- Job: lower skin of a station's roof. It must help the roof to bear snow, and protect the foam from knocks when the roof is open.
- Above it: a rigid foam core, 653 x 534 x 5 mm with 3 mm corners, bonded under a 2 mm aluminium roof sheet.
- Next to the core: ribs 3 mm from its front and rear edges, another rib 11 mm from its left edge, and a wall flange 4 mm from its right edge when the roof is shut.
- One person lifts the roof by hand, so each 100 g counts.
- Condensation, and hands during service.
- 60 a year.

Snow bends the roof downward, so this skin works in tension, 5 mm of foam away from the roof sheet. That distance does the work, and the skin can be thin. With 0.5 mm of 5052 the sandwich is about 24 times as stiff as the 2 mm sheet alone, if the foam's shear is left out. The skin weighs 65.3 x 53.4 x 0.05 cm x 2.7 = 470 g; at 1 mm it would weigh twice that.

Aluminium on both faces also means that sun and frost stretch the two skins at the same rate.

The outline is the core's, 653 x 534 mm with 3 mm corners, so no foam edge is left without a skin and the ribs stay free. It is a plain laser-cut blank, bonded all over, with no holes to let damp into the foam. Its lower edge is broken by 0.2 mm, since hands pass there.

The part in CadQuery (millimetres):

```python
"""Roof liner, as it lies in the shut roof. Origin: on the roof sheet's top face, under the hinge pin, midway across; y points to the rear."""

import cadquery as cq

T = 2  # roof sheet, above the core
THIN_BREAK = 0.2
WIDTH = 750
HALF = WIDTH / 2
LIP = 24  # flanges
ROOF_FOAM = 5
ROOF_LINER = 0.5
RIB_Y = (66, 630)
RIB_W = 24
STAY_RIB_X = (-350, -317)
CORE_X, CORE_Y = (STAY_RIB_X[1] + 11, HALF - LIP - 4), (RIB_Y[0] + RIB_W - 6, RIB_Y[1] - 12)  # the roof's sandwich

edge = THIN_BREAK
below = T + ROOF_FOAM
thickness = ROOF_LINER

layer = (
    cq.Workplane("XY", origin=(sum(CORE_X) / 2, sum(CORE_Y) / 2, -below))
    .rect(CORE_X[1] - CORE_X[0], CORE_Y[1] - CORE_Y[0])
    .extrude(-thickness)
    .edges("|Z")
    .fillet(3)
    .faces("<Z")
    .edges()
    .chamfer(edge)  # on its open side
)

result = layer
```
